At the front end of a treadmill's deck frame, one member closes the frame, carries the front of the drive bay's floor and holds the front panel.

Interfaces, from the side beams' underside (height) and the machine's centre line (width):
- Two side beams, 80 mm wide, 950 mm over their outer faces; the member lies under their ends, which stop 43 mm behind the front panel's inner face
- Bay floor resting on top, at height 0
- Front panel, whose inner face touches the member's front; its four 5.5 mm screw holes are at ±140 and ±420 mm, 14 mm below the datum
- The panel comes off for service, so its M5 threads must last. Threaded bosses 16 mm in diameter are available.

Load: about 200 N from the bay. Indoor use. Yearly need: 100.

This is a beam with four screw points, so I start from the panel's holes. A 2 mm wall holds too little M5 thread, and each point gets a welded 16 mm boss in a 16.2 mm hole. The boss needs a flat face. A tube 20 mm high with 4 mm corners has only 12 mm of flat; one 30 mm high has 22. I choose 60 x 30 x 2 mm in S235. Its width spans the 43 mm from the panel to the beams' ends, and laps 17 mm under them for the weld. The holes then lie 1 mm above its middle.

Strength is no issue: 200 x 0.79 / 4 = 40 N m gives about 12 MPa.

The tube is sawn to 940 mm, 5 mm inside each beam's outer face. The four holes are drilled in a jig, through the front wall only, so that they match the panel. It is welded in and powder coated with the frame.

The model, in build123d:

```python
"""Front tube.

The origin is the tube's middle, 15 mm below the side beams' underside; x runs along the tube, y forward to the panel, z up.
TREAD_Z, PANEL_SCREW_Z, BEAM_TOP and BEAM_BOTTOM are heights above the floor.
"""

from build123d import *

SLIP = 0.2  # play of a boss or bush in its hole
TREAD_Z = 210
SHEET = 2
PANEL_SCREW_XS = (-420, -140, 140, 420)
PANEL_SCREW_Z = 94
SIDE_BEAM = (80, 100, 2, 4)
BEAM_X = 435
BEAM_TOP = TREAD_Z - SHEET
BEAM_BOTTOM = BEAM_TOP - SIDE_BEAM[1]
BEAM_OUT = BEAM_X + SIDE_BEAM[0] / 2
STUD_D = 16
FLAT_TUBE = (60, 30, 2, 4)
UP = (0, 0, 1)
AFT = (0, -1, 0)
LOW = (Align.CENTER, Align.CENTER, Align.MIN)


def at(point, up=UP, x=None):
    """The place whose z axis points along up."""
    return Plane(origin=point, x_dir=x, z_dir=up).location


def section(size, plane=Plane.XY):
    """The section of a round or a box tube."""
    with BuildSketch(plane) as sketch:
        if len(size) == 2:
            Circle(size[0] / 2)
            Circle(size[0] / 2 - size[1], mode=Mode.SUBTRACT)
        else:
            w, h, wall, r = size
            RectangleRounded(w, h, r)
            RectangleRounded(w - 2 * wall, h - 2 * wall, r - wall, mode=Mode.SUBTRACT)
    return sketch.sketch


def drill(points, way, d, depth):
    with Locations(*[at(p, way) for p in points]):
        Cylinder(d / 2, depth, align=LOW, mode=Mode.SUBTRACT)


def make_cross_tube():
    with BuildPart() as tube:
        extrude(section(FLAT_TUBE, Plane.YZ), amount=BEAM_OUT - 5, both=True)
    return tube.part


with BuildPart() as tube:
    add(make_cross_tube())
    drill([(x, FLAT_TUBE[0] / 2, PANEL_SCREW_Z - BEAM_BOTTOM + FLAT_TUBE[1] / 2) for x in PANEL_SCREW_XS], AFT, STUD_D + SLIP, FLAT_TUBE[2])

result = tube.part
```
